Where the leads leave a drone's folding front arm, the arm's 44 mm round bore must be closed against spray, dust and wash-down water, and the leads held so that folding does not drag them through. Measured from the bore's centre (across, up), two 5.5 mm power leads pass at (0, 5.5) and (0, −5.5) mm, a 4 mm signal lead at (7, 9) and a 2.5 mm sensor lead at (−7, −11); all arrive with plugs fitted that are larger than the leads, and must be replaceable in the field. Two per machine make 6000 a year.

Finished leads cannot be threaded through tight holes, because their plugs are too big. Each hole therefore has a slit running outward to the rim, and the lead is pushed in sideways.

The disc is 5 mm EPDM, which stands up to water and weather. It is 45.6 mm across for a 44 mm bore. Pressing it in shortens its circumference by about 5 mm, far more than the four 0.4 mm slits together, so the bore closes them. The same squeeze holds the disc in place without glue, and it can be pulled out again.

Each hole is 0.3 mm smaller than its lead and grips it. The slits run radially, each in its own direction, so no slit meets another lead's hole.

The disc is cut by laser from sheet. Slits and holes come in one pass, and a different set of leads needs only a new cutting file.

The part in CadQuery (millimetres):

```python
"""Front cable seal."""

import math
import cadquery as cq

SEAL_D = 44
SEAL_T = 5
LANES = {"plus": (0, 5.5, 5.5), "minus": (0, -5.5, 5.5), "signal": (7, 9, 4), "sensor": (-7, -11, 2.5), "nozzle": (-13, -5, 4), "hose": (-10, 8, 10)}

count = 4

part = cq.Workplane("XY").circle((SEAL_D + 1.6) / 2).extrude(SEAL_T / 2, both=True)

for v, z, d in list(LANES.values())[:count]:
    hole = cq.Workplane("XY").center(v, z).circle((d - 0.3) / 2).extrude(SEAL_T, both=True)
    start = math.hypot(v, z)
    slit = (
        cq.Workplane("XY")
        .box(SEAL_D - start, 0.4, 2 * SEAL_T, centered=(False, True, True))
        .translate((start, 0, 0))
        .rotate((0, 0, 0), (0, 0, 1), math.degrees(math.atan2(z, v)))
    )
    part = part.cut(hole).cut(slit)

result = part
```
